- Connects one half of a small nylon belt wheel to the axle it turns with, at the tip of a robot's flipper.
- Datum: the wheel's middle plane; positions run outward.
- Axle: 10 mm, ending at 12.5, with an M5 thread for a button-head screw. Its 13 mm collar backs the bearing's inner ring at 1.5.
- Bearing: 10 × 22 × 6, outer face at 7.5. Its inner ring, up to 13.8 mm across, turns with the axle. Its fixed housing ends at 8.5 and has a 19 mm opening.
- Wheel half: 18.1 mm bore from 9 to 16, then a recess of 39.4 mm to its face at 18. Six M3 screw holes lie on a 29 mm circle.
- Nothing to stand out beyond 20.
- Radial load: 0.5 kN, from the belt.
- Mud and stones.
- Eight on each robot, 480 a year.

Nylon would creep on a 10 mm axle, so a metal cap carries the wheel half. An 18 mm body centres it over 7 mm of length. A 39 mm flange, 2 mm thick, fills the recess flush with the wheel's face and spreads the pull of six countersunk M3 screws.

Inside, a 10.04 mm socket fits over the axle. About 4.5 mm of it carries load, so 0.5 kN presses with 11 MPa. A 13.5 mm nose passes through the housing's opening and meets only the bearing's inner ring. The M5 screw then clamps cap, ring and axle together. The socket's floor stands 0.5 mm off the axle's end, so the clamping goes to the ring. The screw's head sits in a recess 1.5 mm deep.

Every surface except the screw holes is round, so the cap is turned from 6061 in two chuckings, then drilled in a jig and painted on its outer face only, with the M5 head's seat masked. The socket has 0.02 mm a side to spare, less than a coat of paint, and paint in the clamped joint would creep and slacken the screw.

The model, in OpenSCAD:

```openscad
// Tip cap.

$fn = 96;

ARM_W = 32;
WEB_T = 6;
WEB_POCKET = 1.5;
FACE_STEP = 2;
TIP_BEARING = [10, 22, 6];
TIP_BOSS_Z = 8.5;
TIP_AXLE_Z = 12.5;
TIP_WHEEL_BORE = 18.1;
TIP_CAP_D = 39;
TIP_CAP_T = 2;
TIP_CAP_RECESS = [15, 1.5];
TIP_PCD = 29;
TIP_FACE_Z = ARM_W / 2 + FACE_STEP;
CLEARANCE = [[2.5, 2.9], [3, 3.4], [4, 4.5], [5, 5.5], [6, 6.6], [8, 9]];
FLAT_HEAD = 2.24;  // ISO 10642: head diameter over thread diameter
eps = 0.01;

module ring_of(pcd, count, z) {
    for (k = [0 : count - 1])
        rotate([0, 0, 360 * k / count])
            translate([pcd / 2, 0, z])
                children();
}

module drill(d, depth) {
    translate([0, 0, -depth - eps])
        cylinder(d = d, h = depth + 2 * eps);
}

module countersink(d, depth) {
    head = (FLAT_HEAD - 1) * d / 2;
    drill(lookup(d, CLEARANCE), depth);
    translate([0, 0, -head])
        cylinder(r1 = d / 2, r2 = FLAT_HEAD * d / 2 + eps, h = head + eps);
}

function along(a, b, distance) = a + (b - a) / norm(b - a) * distance;
function point(corner) = [corner[0], corner[1]];

// The section to revolve about z, from corners [r, z] or [r, z, chamfer].
module half_section(corners) {
    n = len(corners);
    polygon([
        for (k = [0 : n - 1])
            let (here = point(corners[k]))
            if (len(corners[k]) > 2)
                each [for (j = [k + n - 1, k + 1]) along(here, point(corners[j % n]), corners[k][2])]
            else
                here
    ]);
}

ring = WEB_T / 2 - WEB_POCKET + TIP_BEARING[2];
bore = TIP_BEARING[0] / 2 + 0.02;
under = TIP_FACE_Z - TIP_CAP_T;
recess = TIP_CAP_RECESS[0] / 2;
floor_z = TIP_FACE_Z - TIP_CAP_RECESS[1];
pilot = TIP_WHEEL_BORE / 2 - 0.05;
step = TIP_BOSS_Z + 0.5;
screw = lookup(5, CLEARANCE) / 2;

module cap() {
    difference() {
        rotate_extrude()
            half_section([
                [bore, ring], [6.75, ring, 0.3], [6.75, step],
                [pilot, step, 0.5], [pilot, under],
                [TIP_CAP_D / 2, under], [TIP_CAP_D / 2, TIP_FACE_Z, 0.5],
                [recess, TIP_FACE_Z], [recess, floor_z],
                [screw, floor_z], [screw, TIP_AXLE_Z + 0.5],
                [bore, TIP_AXLE_Z + 0.5]
            ]);
        ring_of(TIP_PCD, 6, TIP_FACE_Z)
            countersink(3, TIP_CAP_T);
    }
}

cap();
```
